A microplate is warmed in a dark chamber by two flat heaters, one above its path and one below. Each heater is a 30 W self-adhesive foil, 130 × 120 mm with a 64 mm hole in the middle, and needs a carrier that spreads its heat evenly towards the microplate. Through the middle of the upper one, light rises to a lens, and a cup 40 mm across must be lifted out. Each carrier is held off the chamber wall so that the wall draws less heat; there is room for 190 × 160 mm, and 8 mm from the wall to the furthest screw head. Stray reflections must be kept low. With two in each reader, 600 are needed a year.

The heat has to spread sideways beyond the foil, so the carrier is a flat sheet of 2 mm aluminium 5052-H32, laser cut with no bends. It measures 156 × 150 mm, which is 13 to 15 mm more than the foil on each side.

A 54 mm hole in the middle lets the light and the 40 mm cup through. It also leaves a 5 mm rim inside the foil's own 64 mm hole, so the foil's edge is fully supported. The lower heater doesn't need the hole, but one shape for both places saves a second part.

Four 3.4 mm holes at 142 × 134 mm lie outside the foil, with room for 6 mm spacers beside it. Spacers 4 mm long keep the 1 mm foil 3 mm off the wall.

Black anodising cuts reflections and radiates heat far better than bare aluminium. The corners have a 6 mm radius.

The model, in OpenSCAD:

```openscad
// Heater plate.

$fn = 96;

EPS = 0.01;
SIDES = [-1, 1];
CLEAR_3 = 3.4;

HEATER_SIZE = [156, 150];
HEATER_RADIUS = 6;
HEATER_T = 2;
HEATER_EYE = 54;
HEATER_SCREWS = [142, 134];


module grid(dx, dy) {
    for (sx = SIDES, sy = SIDES)
        translate([sx * dx / 2, sy * dy / 2, 0])
            children();
}

module drill(d, depth) {
    translate([0, 0, -EPS])
        cylinder(d = d, h = depth + 2 * EPS);
}

module slab(size, radius, height) {
    linear_extrude(height)
        offset(r = radius)
            square([size[0] - 2 * radius, size[1] - 2 * radius], center = true);
}

module plate() {
    difference() {
        slab(HEATER_SIZE, HEATER_RADIUS, HEATER_T);
        drill(HEATER_EYE, HEATER_T, $fn = 180);
        grid(HEATER_SCREWS[0], HEATER_SCREWS[1])
            drill(CLEAR_3, HEATER_T);
    }
}

plate();
```
